- Carries the free side of a forked robot-arm joint on the servo's rear pivot, through a small ball bearing.
- Datum: the servo's rear face and the pivot axis.
- Bearing: 4 × 9 × 4 mm, with a flange 10.3 mm across and 1 mm thick on the servo side. In its middle position it lies from 0.4 to 4.4 mm and floats 0.3 mm each way on the pivot.
- The fork leg's inner face is at 5 mm. The leg is 2 mm thick, with four holes for M2.5 screws on a 14 mm circle.
- A fixed plate on the servo leaves a 22 mm round opening about the axis.
- Load: about 47 N radial if the arm is blocked sideways.
- The fork turns up to 130° each way; dry classroom use.
- Each arm has three such joints, so 6,000 a year.

Bearing seat and faces must be square to each other, so the disc is turned and reamed in one chucking from 6061-T6 bar.

The 8.99 mm bore presses onto the 9 mm bearing. The bearing's flange stops against the disc, 1.4 mm off the servo, and the fork leg lies at 5 mm. That fixes the thickness at 5 − 1.4 = 3.6 mm.

The outside is 20 mm, which leaves 1 mm all round in the 22 mm opening. On the 14 mm circle the four M2.5 threads then have 1.75 mm of metal outside them and 1.25 mm toward the bore.

The threads go right through. An M2.5 × 5 screw passes the 2 mm leg and engages 3 mm, so its end stays inside the disc and can't reach the servo.

The disc is left as bare aluminium, so bore and threads keep their fits. All edges of bore and rim have 0.3 mm chamfers, which also lead the bearing in.

CAD program (CadQuery, mm):

```python
"""Idler disc. z = 0 is its servo-side face, 1.4 mm off the servo's rear face, and z points away from the servo.

HORN_TOP, SPIGOT_END and F684_Z are heights from the servo's middle, which lies 20 mm inside its rear face.
"""

import cadquery as cq

CHAMFER = 0.3
HORN_D = 20
HORN_TOP = 25
HORN_R = 7
HORN_HOLES = [(HORN_R, 0), (-HORN_R, 0), (0, HORN_R), (0, -HORN_R)]
F684_D = 9
F684_W = 4
F684_LIP = 1
IDLER_FLOAT = 0.3  # each way on the servo's spigot: pushed home it gives the fork that much clearance, then it follows the fork's leg
SPIGOT_END = HORN_TOP - IDLER_FLOAT
F684_Z = SPIGOT_END - IDLER_FLOAT - F684_W
IDLER_T, IDLER_BORE = HORN_TOP - F684_Z - F684_LIP, F684_D - 0.01  # N7 seat

disc = (
    cq.Workplane("XY")
    .circle(HORN_D / 2)
    .circle(IDLER_BORE / 2)
    .extrude(IDLER_T)
    .edges("%CIRCLE")
    .chamfer(CHAMFER)
    .faces(">Z")
    .workplane(origin=(0, 0, 0))
    .pushPoints(HORN_HOLES)
    .hole(2.5)
)

result = disc
```
